Job: carry the drive from a gearbox's last pinion down to a track sprocket, without changing the ratio between them.

Datum: the axis of a fixed steel pin, 1.5 mm in diameter. The pinion lies 10.0 mm away to the side and has 12 teeth; the sprocket's gear lies 12.4 mm straight below and has 24. Both are acetal, module 0.4, 20°, with a profile shift of +0.3. Along the pin there are 2.8 mm between the gear before it and the housing wall. The housing leaves a radius of 8.3 mm.

At stall, each mesh carries 5.9 N; in the worse direction of turning the pin then takes about 11 N. Normal speed is about 400 rpm, either way, in grease and shut off from dirt. It should run quietly in a living room. Two go into each robot, 200,000 a year.

The centre distances fix the teeth: 10.0 mm with a 12-tooth pinion of module 0.4 leaves 38 teeth, and 38 with 24 gives the 12.4 mm. A shift of −0.3 cancels the partners' +0.3.

Both partners are acetal, so I use nylon, PA6: unlike plastics wear less and run more quietly. At 200,000 a year it is injection moulded.

The gear is 2.4 mm wide, which leaves 0.4 mm along the pin. At 5.9 N the tooth root sees about 5.9 / (2.4 × 0.4 × 0.3) = 20 MPa. The tip radius is 7.9 mm, inside the 8.3 mm.

It turns on the pin in a 1.65 mm bore with a lead-in. 11 N on 1.5 × 2.1 mm is 3.5 MPa, fine for greased nylon at this speed.

A ring-shaped recess thins the web to 1.3 mm, so rim and hub shrink more evenly. The gates sit in it, where a stub can't touch the thrust face.

The model, in CadQuery:

```python
"""Transfer gear. The pin's axis is z, measured outward from the robot's middle plane: the gear lies from 12.3 to 14.7, its recess toward the gear before it."""

import math
import cadquery as cq

RUN_PLAY = 0.15
MODULE = 0.4
WHEEL_TEETH = 38
SHIFT = 0.3
THINNING = 0.04
TRANSFER_Y = 12.3
TRAIN_END = 14.7
BORE_LEAD = 0.3
PIN_D = 1.5
GEAR_WEB_T = 1.3


def teeth(count, shift, gap_first=False):
    """Involute spur teeth of 20 degrees, with a tooth or a gap on +x."""
    pitch, pressure = MODULE * count / 2, math.radians(20)
    base, tip, root = pitch * math.cos(pressure), pitch + MODULE * (1 + shift), pitch - MODULE * (1.25 - shift)
    middle = (root + tip) / 2

    def involute(r):
        angle = math.acos(min(base / r, 1))
        return math.tan(angle) - angle

    def half(r):
        return (MODULE * (math.pi / 2 + 2 * shift * math.tan(pressure)) - THINNING) / (2 * pitch) + involute(pitch) - involute(r)

    def at(k, r, side):
        angle = (k + gap_first / 2) * math.tau / count + side * half(r)
        return r * math.cos(angle), r * math.sin(angle)

    profile = cq.Workplane("XY").moveTo(*at(0, root, -1))
    for k in range(count):
        if k:
            profile = profile.lineTo(*at(k, root, -1))
        profile = (
            profile.threePointArc(at(k, middle, -1), at(k, tip, -1))
            .lineTo(*at(k, tip, 1))
            .threePointArc(at(k, middle, 1), at(k, root, 1))
        )
    return profile.close()


def turned(points):
    """A body of revolution through (radius, height) points."""
    return cq.Workplane("XZ").polyline(points).close().revolve(360, (0, 0, 0), (0, 1, 0))


def led_bore(d, mouth, end):
    """A bore along z with a lead-in at its mouth."""
    return turned([(0, mouth), (d / 2 + BORE_LEAD, mouth), (d / 2, mouth + BORE_LEAD), (d / 2, end), (0, end)])


wheel = TRANSFER_Y
width = TRAIN_END - TRANSFER_Y
end = TRAIN_END
web = wheel + width - GEAR_WEB_T

gear = (
    teeth(WHEEL_TEETH, -SHIFT, gap_first=True)
    .extrude(width)
    .translate((0, 0, wheel))
    .cut(turned([(3.2, wheel), (5.9, wheel), (5.7, web), (3.4, web)]))  # even web
    .cut(led_bore(PIN_D + RUN_PLAY, wheel, end))
)

result = gear
```
